The owner lifts this filter basket out of a pool robot, opens its cover and rinses it. Datum: floor, midway between the axles; y to the rear, z up, mm.

- Holds 1.13 kg and at least 3.5 litres, with some 500 cm² of PP filter cloth, 0.3 thick.
- Inlet: a fixed duct at y −98, 174 × 30.2 at z 172, ending at z 180.
- Pump tower behind: its guide rail's front leans back from y 25.5 at z 70 to y 26.4 at z 170; keep clear of a 51 radius round y 78.
- Motor housing below: top at z 70 from y 0 to y 76, and at z 84 behind that; ahead of y 0 there is only its flange, at z 34.
- Support: chassis ribs at y −55 and −15, made to fit the basket.
- Cover: meets the rim at z 190 in front, curves through (y −96, z 215) to (−68, 231), then rises 0.09 per mm. Two catches, 18 wide, at y −33.5, z 212 to 222, standing out from x ±107.8 to ±110.6.
- Lifts straight up. 30,000 a year.

The cloth is PP, so the basket is PP too, and the two can be welded. Injection moulding with four slides forms the windows from the sides.

The floor lies at z 70, level with the top of the housing behind it. The sides lean out by about 5°, so the basket comes free as soon as it is lifted. The back slopes outward over the motor housing, and a round bay clears the pump tower. A porch in front takes the duct's mouth with a few tenths of play. With 2.2 mm walls it holds about 4 litres.

Nine windows give about 525 cm² of cloth. Each has a rebate 0.6 mm deep, in which the cloth laps the edge by 4 mm and lies below the surface, so it does not catch as the basket slides in.

The rim follows the cover's line. Two side windows take the catches, with 0.5 mm to spare at each end.

The model, in CadQuery:

```python
"""Basket."""

import math
import cadquery as cq

FINE_DRAFT = 0.6
SIDES = (1, -1)  # left, right
PUMP_Y = 78
INLET_Y = -98
DUCT_MOUTH = (172, 30)
BASKET_FLOOR, PORCH_Z, BASKET_TOP = 70, 172, 250  # the floor; the porch's underside, where the sloping back ends; a level above the rim
BASKET_HALF, BASKET_FRONT, BASKET_REAR, PORCH_Y = (98, 114), (-62, -71), (-5, 77, 83), (-118.5, -120)  # at those levels, from below
BASKET_WALL = 2.2
BASKET_R = 6.5
NOTCH_R = 52
MESH_LAP = 4
MESH_SUNK = 0.6
PORCH_RIM = 190
RIM_ARC = [(-112, 190), (-96, 215), (-68, 230.9)]
RIM_RISE = 0.09
HOOD_HALF = 107.8
CATCH_Y = -33.5
CATCH_Z = (212, 222)
CATCH_HALF = 9
SIDE_WINDOW = [(-48, 79), (-18, 79), (59, 177), (62, 196), (-53, 196)]
FRONT_WINDOW, FLOOR_WINDOW = [(7, 79), (82, 79), (90, 157), (7, 157)], [(-82, -52), (82, -52), (82, -15), (-82, -15)]
REAR_WINDOW, BACK_WINDOW = [(58, 181), (96, 181), (101, 233), (58, 233)], [(7, 9), (86, 9), (95, 122), (61, 122), (54, 72), (24, 44), (7, 40)]  # the back's is measured up its slope


def lean(height, draft=FINE_DRAFT):
    return abs(height) * math.tan(math.radians(draft))


def section(width, length, r, y=0, z=0):
    """A level rounded rectangle, centred on x = 0."""
    return cq.Sketch().rect(width, length).vertices().fillet(r).moved(cq.Location(cq.Vector(0, y, z)))


def pad(width, length, height, r, draft=FINE_DRAFT):
    """A drafted block that stands on z = 0."""
    less = lean(height, draft)
    return (
        cq.Workplane("XY")
        .placeSketch(
            section(width, length, r),
            section(width - 2 * less, length - 2 * less, max(r - less, 0.3), z=height),
        )
        .loft(ruled=True)
    )


def box(x0, x1, y0, y1, z0, z1):
    return (
        cq.Workplane("XY")
        .box(abs(x1 - x0), abs(y1 - y0), abs(z1 - z0), centered=False)
        .translate((min(x0, x1), min(y0, y1), min(z0, z1)))
    )


def pump_notch(r, narrow, wide):
    """The bay that the basket leaves for the pump; it widens from the one height to the other."""
    r += lean(wide - narrow)
    return pad(2 * r, 2 * (60 + r), narrow - wide, r - 0.5).translate((0, PUMP_Y + 60, wide))


def between(z, levels, sizes):
    """A size at a height, on the straight line through its values at two levels."""
    return sizes[0] + (sizes[1] - sizes[0]) * (z - levels[0]) / (levels[1] - levels[0])


def basket_body(heights, inset=0.0, porch=False):
    """The basket between two heights: its hopper, or its upper part with the porch."""
    if porch:
        levels, front, rear = (PORCH_Z, BASKET_TOP), PORCH_Y, BASKET_REAR[1:]
    else:
        levels, front, rear = (BASKET_FLOOR, PORCH_Z), BASKET_FRONT, BASKET_REAR[:2]
    slant = math.hypot(1, (rear[1] - rear[0]) / (levels[1] - levels[0]))
    sections = []
    for z in heights:
        ahead, behind = between(z, levels, front) + inset, between(z, levels, rear) - inset * slant
        half = between(z, (BASKET_FLOOR, BASKET_TOP), BASKET_HALF) - inset
        sections.append(section(2 * half, behind - ahead, BASKET_R - inset, (ahead + behind) / 2, z))
    return cq.Workplane("XY").placeSketch(*sections).loft(ruled=True)


def basket_room(inset):
    """The basket's outer body, or that body less a wall: it holds 4 litres."""
    room = basket_body((BASKET_FLOOR + inset, PORCH_Z + inset / 3), inset)
    if inset:  # the hopper's mouth, behind the porch's floor
        mouth = basket_body((PORCH_Z - 5, PORCH_Z + 5), inset).union(box(-120, 120, 0, 100, PORCH_Z - 5, PORCH_Z + 5))
        room = room.union(basket_body((PORCH_Z + inset / 3, PORCH_Z + inset), inset, True).intersect(mouth))
    return (
        room
        .union(basket_body((PORCH_Z + inset, BASKET_TOP), inset, True))
        .cut(pump_notch(NOTCH_R + inset, BASKET_TOP, BASKET_FLOOR))
    )


def under_rim():
    """All below the basket's rim."""
    start, middle, end = RIM_ARC
    return (
        cq.Workplane("YZ")
        .moveTo(*start)
        .threePointArc(middle, end)
        .lineTo(200, end[1] + RIM_RISE * (200 - end[0]))
        .lineTo(200, 0)
        .lineTo(-200, 0)
        .lineTo(-200, PORCH_RIM)
        .close()
        .extrude(200, both=True)
    )


def windows():
    """Each filter panel's outline, and its place on the basket's outer face; z points outward."""
    def slope(sizes, low, high):
        return (sizes[1] - sizes[0]) / (high - low)

    def wall(origin, across, out, level):
        return cq.Workplane(cq.Plane(origin, across, out)).center(0, -level).plane

    side = slope(BASKET_HALF, BASKET_FLOOR, BASKET_TOP)
    ahead = slope(BASKET_FRONT, BASKET_FLOOR, PORCH_Z)
    back = slope(BASKET_REAR, BASKET_FLOOR, PORCH_Z)
    rear = slope(BASKET_REAR[1:], PORCH_Z, BASKET_TOP)
    panels = [(FLOOR_WINDOW, -1, wall((0, 0, BASKET_FLOOR), (-1, 0, 0), (0, 0, -1), 0))]
    for s in SIDES:
        panels += [
            (SIDE_WINDOW, s, wall((s * BASKET_HALF[0], 0, BASKET_FLOOR), (0, s, 0), (s, 0, -side), BASKET_FLOOR)),
            (FRONT_WINDOW, s, wall((0, BASKET_FRONT[0], BASKET_FLOOR), (1, 0, 0), (0, -1, ahead), BASKET_FLOOR)),
            (BACK_WINDOW, s, wall((0, BASKET_REAR[0], BASKET_FLOOR), (-1, 0, 0), (0, 1, -back), 0)),
            (REAR_WINDOW, s, wall((0, BASKET_REAR[1], PORCH_Z), (-1, 0, 0), (0, 1, -rear), PORCH_Z)),
        ]
    return panels


def window_cut(corners, hand, place, reach=1):
    """A window, with the rebate in which its panel is welded from outside. Both run level through a wall, as their slide leaves them."""
    shear = 0 if corners is FLOOR_WINDOW else -place.zDir.z / place.yDir.z
    outline = cq.Wire.makePolygon([cq.Vector(hand * u, v, 0) for u, v in corners][::hand], close=True)
    inner = outline.offset2D(-4, "intersection")[0]
    sections = [
        inner.offset2D(4 - less)[0].moved(cq.Location(cq.Vector(0, z * shear, z)))
        for z, less in ((0, 0), (-BASKET_WALL - 1, 0.1))
    ]
    opening = cq.Solid.makeLoft(sections, True)
    mesh = outline.offset2D(MESH_LAP + 0.4)[0].moved(cq.Location(cq.Vector(0, 0, -MESH_SUNK)))
    rebate = cq.Solid.extrudeLinear(mesh, [], cq.Vector(0, shear, 1) * (MESH_SUNK + reach))
    window = cq.Workplane(obj=opening).union(cq.Workplane(obj=rebate))
    return cq.Workplane(obj=window.val().moved(cq.Location(place)))


def catch_window(side, reach):
    return box(side * (HOOD_HALF - 2), side * (HOOD_HALF + reach), CATCH_Y - CATCH_HALF - 0.5, CATCH_Y + CATCH_HALF + 0.5, CATCH_Z[0] - 0.5, CATCH_Z[1] + 0.2)


basket = basket_room(0).cut(basket_room(BASKET_WALL)).intersect(under_rim())
for window in windows():
    basket = basket.cut(window_cut(*window))
basket = basket.union(box(-3, 3, FLOOR_WINDOW[0][1] - 1, FLOOR_WINDOW[-1][1] + 1, BASKET_FLOOR + MESH_SUNK, BASKET_FLOOR + BASKET_WALL))
# the duct's chamfered mouth enters here
basket = basket.cut(pad(DUCT_MOUTH[0] + 3, DUCT_MOUTH[1] + 1.6, BASKET_WALL, 8.7, 8).translate((0, INLET_Y, PORCH_Z)))
for s in SIDES:
    basket = basket.cut(catch_window(s, 8))

result = basket
```
